In this underwater thruster the rotor drives the propeller directly. The shaft only keeps the rotor on its axis and stops it from being pulled off astern.

Distances run forwards from the rear face of the rotor's aluminium hub, in mm:
- Hub: bore 4.00, anodised, from 0 to 6.2. Behind it is a round space, 6.6 across and 2 deep.
- Two polymer sleeves, bore 4.00, at 6.35 to 10.35 and 25.55 to 29.55, lubricated by water.
- Stainless steel washer: bore 4.00, from 29.7 to 30.2.
- Collar: bore 4.00, from 30.2 to 35.2, with an M3 set screw at 32.7, which has a locking patch. It moves by a few tenths to set the end float.
- Free space in front: up to 40.

Load: 17.9 N rearwards, from hub to collar, at up to 4,200 rev/min. No drive torque.

Environment: salt water, with no bare contact between shaft and hub.

Needed: 5,000 a year.

The shaft must resist salt water, run smoothly in polymer and hold 17.9 N lengthwise. Stainless steel 316 suits the water if the thruster is rinsed with fresh water after use; salt water left standing under the collar and in the sleeves can pit it. The load is under 2 MPa even at the smallest section, so strength doesn't set the diameter.

Cold heading forms a head 6 mm across and 1.5 mm thick, which fits the space behind the hub. The hub pulls against it, so the glue joint needn't carry the astern load. Turning the head from 6 mm bar would waste over half the metal.

The rest is ground to 3.95 mm. This gives 0.05 mm of clearance in the sleeves for a water film, and room for epoxy in the hub. There the epoxy and the bore's anodising keep the two metals apart. Under the head the epoxy can be squeezed out, so the hub's rear face must be anodised as well as the bore; epoxy must go under the head too, to keep salt water out.

Near the front end is a flat 4.5 mm long for the set screw, with room to adjust the collar. It stops 0.7 mm short of the end, so a loose screw catches on the step and the collar stays on. That holds until the screw has backed out by about 1 mm, or two turns; its locking patch has to prevent this.

CAD program (build123d, mm):

```python
"""Shaft. Z runs aft from its front end; the head's underside, at z = 35.5, lies on the hub's rear face."""

from build123d import *

EDGE = 0.3  # lead-in chamfers
SHAFT_D, JOURNAL_D, SHAFT_L = 4, 3.95, 35.5
SHAFT_HEAD_D, SHAFT_HEAD_T = 6, 1.5  # the head stops the shaft in the hub and takes the thrust astern
FLAT_R, FLAT_FROM, FLAT_TO = 1, 0.7, 5.2  # the collar's screw bears here, with room to set the end float
ON_BASE = (Align.CENTER, Align.CENTER, Align.MIN)

with BuildPart() as shaft:
    Cylinder(JOURNAL_D / 2, SHAFT_L, align=ON_BASE)
    with Locations((0, 0, SHAFT_L)):
        Cylinder(SHAFT_HEAD_D / 2, SHAFT_HEAD_T, align=ON_BASE)
    ends = shaft.edges().group_by(Axis.Z)
    chamfer(ends[0] + ends[-1], EDGE)
    with Locations((FLAT_R, 0, FLAT_FROM)):
        Box(SHAFT_D, SHAFT_D, FLAT_TO - FLAT_FROM, align=(Align.MIN, Align.CENTER, Align.MIN), mode=Mode.SUBTRACT)

result = shaft.part
```
